Splash water and mud must stay out of the gear room of a small servo, where two plastic case parts meet face to face.

- The seam's outline is 29.9 x 65.9 mm. All positions are from its middle.
- The lower part has a groove 1.2 mm deep and 1.12 mm wide, which begins 0.6 mm inside the outline. The upper part closes it with a flat face.
- Four screws of 2 mm cross the seam at (±12.1, ±30.1). Round each, the groove widens inward to a radius of 2.06 mm.
- The screws pull the faces into contact, so the seal must not fill the groove completely.
- The seam is opened for gear repairs; the seal should lift out and go back in one piece.
- Grease on one side, -5 to 40 °C.
- 20,000 a year.

Cord laid in the groove would need a joint and could not pass neatly round the screws. I mould one closed frame in nitrile rubber, which stands grease.

The frame is 0.8 mm wide and 1.5 mm high. In the 1.2 mm groove it is squeezed by 0.3 mm, a fifth. It has 0.16 mm of room on each side. With its edges broken by 0.2 mm its section is 1.12 mm², against 1.12 x 1.2 = 1.34 mm² of groove, so along the sides it fills 83% and the plastic faces can still touch.

At each screw the frame widens into an eyelet of 1.9 mm radius with a 2.6 mm hole. The eyelets keep the thin frame in place while the case is closed, and put rubber all round the screw.

A 2.2 mm hole would clear the 2 mm screw, but leave the eyelets too full. With the screw through it, each would have 16.9 mm³ of rubber in 17.5 mm³ of groove, or 97%. A seal only 0.05 mm too high, which is within moulding scatter, would fill the groove there and could hold the faces apart. With the 2.6 mm hole the eyelet has 14.7 mm³ of rubber and fills 84%, and its ring is still 0.6 mm wide at the narrowest.

The model, in CadQuery:

```python
"""Upper seal."""

import math
import cadquery as cq

LENGTH = 66
WIDTH = 30
CORNER_R = 1.2
DRAFT = 0.6  # degrees; the case is widest at the height Z_LUG
Z_SEAM = 36.7
WALL = 1.7
Z_LUG = 40.4
SEAL_W, SEAL_H, SEAL_EDGE, EYELET_R = 0.8, 1.5, 0.2, 1.9  # squeezed by a fifth
SEAL_LAND = 0.6
LIP_PLAY = 0.02
GROOVE_INSET = WALL + LIP_PLAY
SEAL_ROOM = (GROOVE_INSET - SEAL_LAND - SEAL_W) / 2
SCREW_X = 12.1
SCREW_Y = 30.1
CORNER_SCREWS = [(sx * SCREW_X, sy * SCREW_Y) for sy in (-1, 1) for sx in (-1, 1)]
EYELET_HOLE_D = 2.6  # wider than the screw needs, as room for the squeezed rubber


def slant(height, angle=DRAFT):
    return height * math.tan(math.radians(angle))


def half_size(z, inset=0.0):
    """Half the width and half the length of the case at a height."""
    inset += slant(abs(Z_LUG - z))
    return WIDTH / 2 - inset, LENGTH / 2 - inset


def outline(z, inset, height):
    """The case's plan at height z, extruded from the ground."""
    x, y = half_size(z, inset)
    corner_r = max(CORNER_R - inset - slant(abs(Z_LUG - z)), 0.3)
    return cq.Workplane("XY").rect(2 * x, 2 * y).extrude(height).edges("|Z").fillet(corner_r)


def room(z, inset, screws, height, post_r):
    """The space inside the walls at a seam, with a post standing in from the wall round each screw."""
    x, y = half_size(z, inset)
    posts = (
        cq.Workplane("XY")
        .pushPoints([(sx + math.copysign(post_r, sx), sy + math.copysign(post_r, sy)) for sx, sy in screws])
        .rect(4 * post_r, 4 * post_r)
        .extrude(height)
        .edges("|Z")
        .fillet(post_r)
    )
    return cq.Workplane("XY").rect(2 * x, 2 * y).extrude(height).cut(posts)


z = Z_SEAM
screws = CORNER_SCREWS

seal = (
    outline(z, SEAL_LAND + SEAL_ROOM, SEAL_H)
    .cut(room(z, SEAL_LAND + SEAL_ROOM + SEAL_W, screws, SEAL_H, EYELET_R))
    .faces("|Z")
    .edges()
    .chamfer(SEAL_EDGE)
)
eyelet_holes = cq.Workplane("XY").pushPoints(screws).circle(EYELET_HOLE_D / 2).extrude(SEAL_H)

result = seal.cut(eyelet_holes)
```
